A welding positioner's head is a folded steel tray, open below. A thin screwed cover closes it so that it resists twist. At each of the four corners the cover needs a firm anchor; that makes 800 a year.

- Datum: the inside corner where an end wall and a side wall meet square, at the cover's inner face. Both walls are 3 mm S355 and are not joined to each other there.
- The cover is 1 mm sheet with a 5.5 mm hole for an M5 screw, 7.5 mm from the end wall and 5 mm from the side wall. The screw is 8 mm long.
- A lip of the cover stands 14 mm high inside the end wall and ends 10.5 mm from the side wall.
- Free height above the cover is 65 mm, up to the tray's bends.
- Twisting the head with 200 Nm puts about 0.7 kN on each anchor, along the side wall.
- The cover comes off for service.
- The head is powder coated after welding.

One plain block can do two jobs here: hold the screw and tie two walls that otherwise only meet. I saw it from 15 × 10 mm flat bar of S235, which welds readily and needs no milling. With those sides against the walls, the cover's hole falls on the middle of the end face.

It is 35 mm long. That gives a weld along each wall and keeps the block from tipping when the cover pulls sideways at its end. It uses about half of the free height. On the side wall the 3 mm fillet runs the whole length. On the end wall the cover's lip comes within 0.5 mm of the block, so the fillet there starts 17 mm above the cover and is 18 mm long.

The M5 thread is 10 mm deep. The screw reaches 7 mm into it after passing the 1 mm cover, which is more than one diameter. Beside the thread 2.5 mm of steel remains at the thinnest. Tapping comes after welding, so heat and spatter cannot spoil the thread. The block is then coated with the head, with a plug in the thread to keep the powder out.

CAD program (build123d, mm):

```python
"""Corner block. Welded to a side wall and an end wall, and tapped M5 for the cover.
The origin is the middle of the end face at the cover, 7.5 mm from the end wall and 5 mm from the side wall; z points away from the cover"""

from math import radians, tan
from build123d import *

BLOCK_X, BLOCK_Y, BLOCK_L, BLOCK_TAP = 15, 10, 35, 10  # corner blocks
UP = (Align.CENTER, Align.CENTER, Align.MIN)


def outline(corners):
    """A polygon; a corner's third number is its radius."""
    turn = sum(a[0] * b[1] - a[1] * b[0] for a, b in zip(corners, corners[1:] + corners[:1]))
    with BuildSketch() as sketch:
        Polygon(*[c[:2] for c in (corners if turn > 0 else corners[::-1])], align=None)
        for x, y, radius in (c for c in corners if len(c) > 2):
            fillet(sketch.vertices().sort_by_distance((x, y, 0))[0], radius)
    return sketch.sketch


def chamfered(corners):
    """A square-cornered profile; a corner's third number is its chamfer."""
    points = []
    for before, corner, after in zip(corners[-1:] + corners[:-1], corners, corners[1:] + corners[:1]):
        here = Vector(corner[:2])
        ends = [here + (Vector(c[:2]) - here).normalized() * corner[2] for c in (before, after)] if len(corner) > 2 else [here]
        points += [(p.X, p.Y) for p in ends]
    return points


def half_section(corners):
    """Half section of a turned piece, as (radius, z), ready to revolve about z."""
    return Plane.XZ * outline(chamfered(corners))


def tapped(d, drill, depth):
    """Profile of a blind tapped hole that enters at z = 0, drilled 3 mm deeper than its thread."""
    return [(0, 0), (d / 2, 0), (d / 2, depth), (drill / 2, depth), (drill / 2, depth + 3), (0, depth + 3 + drill / 2 * tan(radians(31)))]


with BuildPart() as block:
    Box(BLOCK_X, BLOCK_Y, BLOCK_L, align=UP)
    revolve(half_section(tapped(5, 4.2, BLOCK_TAP)), Axis.Z, mode=Mode.SUBTRACT)

result = block.part
```
